A hand-pushed carriage must stay where it is left on a polished stainless tube of Ø40. Nine of these pads press on the tube, so we need 540 a year.

All radii are from the tube's axis. Each pad sits in a radial hole in the carriage: Ø8.2 from 20.4 to 24 mm, then Ø10 outward. Eight are pressed by a coil spring of Ø5.6 with about 20 N; its inner end must rest at 21.5 mm. The ninth is pressed at the same radius by the end of an M5 screw, with 250 N.

The pad must not scratch the tube or need grease. It must stay in its hole when the carriage is off the tube, and ride up by itself when the carriage is pushed on again over a nearly sharp edge. It sees 230 °C.

PEEK grips dry, spares the tube's polish and stands the bake. The pad is turned from rod, 6 mm long and Ø8 in the hole.

A pocket of Ø5.8 takes either the spring or the M5 screw, so one pad serves both duties. Its floor is 1.5 mm thick, which puts the spring's end at 21.5 mm. Under the screw the Ø5.6 face carries 250 N / 24.6 mm² = 10 MPa once it has bedded in.

A Ø9.6 collar starts 4.5 mm from the face. With the pad on the tube it hangs 0.5 mm above the step in the hole. That is the allowance for wear, and off the tube it is as far as the pad can drop.

The face runs into the outside by a ramp 0.7 mm high. This is more than the 0.5 mm drop, so the tube's edge meets the ramp and lifts the pad.

The model, in FreeCAD:

```python
"""Brake pad. Its face on the tube lies at z = 0, 20 mm from the tube's axis; z points outward."""

import FreeCAD as App
import Part
from FreeCAD import Vector

PAD_D, PAD_L, PAD_BORE, PAD_FLOOR, PAD_FACE_D, PAD_RAMP = 8, 6, 5.8, 1.5, 5.6, 0.7
PAD_COLLAR_D = 9.6
PAD_COLLAR_Z = 4.5


def half_section(*corners):
    """Half the section of a turned piece, from (diameter, z) corners."""
    points = [Vector(d / 2, 0, z) for d, z in corners]
    return Part.Face(Part.makePolygon(points + points[:1]))


pad = half_section((0, 0), (PAD_FACE_D, 0), (PAD_D, PAD_RAMP), (PAD_D, PAD_COLLAR_Z), (PAD_COLLAR_D, PAD_COLLAR_Z),
                   (PAD_COLLAR_D, PAD_L), (PAD_BORE, PAD_L), (PAD_BORE, PAD_FLOOR), (0, PAD_FLOOR)
                   ).revolve(Vector(0, 0, 0), Vector(0, 0, 1), 360)

result = pad
Part.show(result)
```
